A rubber track has two rows of horns inside that keep it on its wheels, and this part guides the inner row past the drive sprocket. Taken from the sprocket's middle plane, the sprocket plate ends at 6 mm and the hub's flange begins at 12 mm; the part fills that gap. The hub has a 37.8 mm spigot, and six M8 bolts and two 10 mm dowels on a 58 mm circle, the dowels midway between bolts, pass through to the sprocket. The belt's inner face runs at 113 mm radius. Its horns reach 26 mm inward from there, centred 23 mm from the plane and 16 mm wide at the foot. Side push is up to 0.8 kN, in grit. 120 a year.

The gap fixes the thickness at 6 mm, and the rest is a flat laser-cut disc in S235. A horn that drifts against it presses it towards the sprocket plate, which backs it over its whole face. So 0.8 kN doesn't bend it and no harder steel is needed.

The free choice is the diameter. At 204 mm, the edge stands 15 mm deep among the horns and stays 11 mm clear of the belt. The tapered horns pass it there with about 5 mm to spare.

The disc must not take drive torque. The dowels, which carry that from hub to sprocket, pass through 10.5 mm holes, and the bolts through 9 mm ones. The 38.4 mm bore is loose on the spigot too, so only the sprocket is centred closely. Six 8 mm holes lie further out, on a 148 mm circle.

It is zinc plated black rather than powder coated. Powder would creep under the bolts and let them go slack.

The model, in FreeCAD:

```python
"""Inner disc. The dowels pass through it"""

import math
import FreeCAD as App
import Part
from FreeCAD import Vector

CLEAR = {3: 3.4, 4: 4.5, 5: 5.5, 6: 6.6, 8: 9, 10: 11}
FLAT_BAR = 6
DISC_D, DISC_HOLE_PCD, DISC_HOLE = 204, 148, 8
HUB_PILOT, HUB_PCD, HUB_BOLTS = 38, 58, 6
DOWEL_D = 10


def ring_of(diameter, count, start=0):
    """Points on a pitch circle."""
    return [Vector(diameter / 2 * math.cos(a), diameter / 2 * math.sin(a), 0) for a in (math.radians(start + 360 * k / count) for k in range(count))]


DOWELS = ring_of(HUB_PCD, 2, 90)


def make_side_disc():
    """A disc on each side of the sprocket centres it between the track's horns. They are plated, since powder would creep under the bolts."""
    disc = Part.makeCylinder(DISC_D / 2, FLAT_BAR)
    holes = [Part.makeCylinder((HUB_PILOT + 0.4) / 2, FLAT_BAR)]
    holes += [Part.makeCylinder(CLEAR[8] / 2, FLAT_BAR, p) for p in ring_of(HUB_PCD, HUB_BOLTS)]
    holes += [Part.makeCylinder(DISC_HOLE / 2, FLAT_BAR, p) for p in ring_of(DISC_HOLE_PCD, HUB_BOLTS, -12)]
    return disc.cut(holes)


disc = make_side_disc()
disc = disc.cut([Part.makeCylinder((DOWEL_D + 0.5) / 2, FLAT_BAR, p) for p in DOWELS])

result = disc
Part.show(result)
```
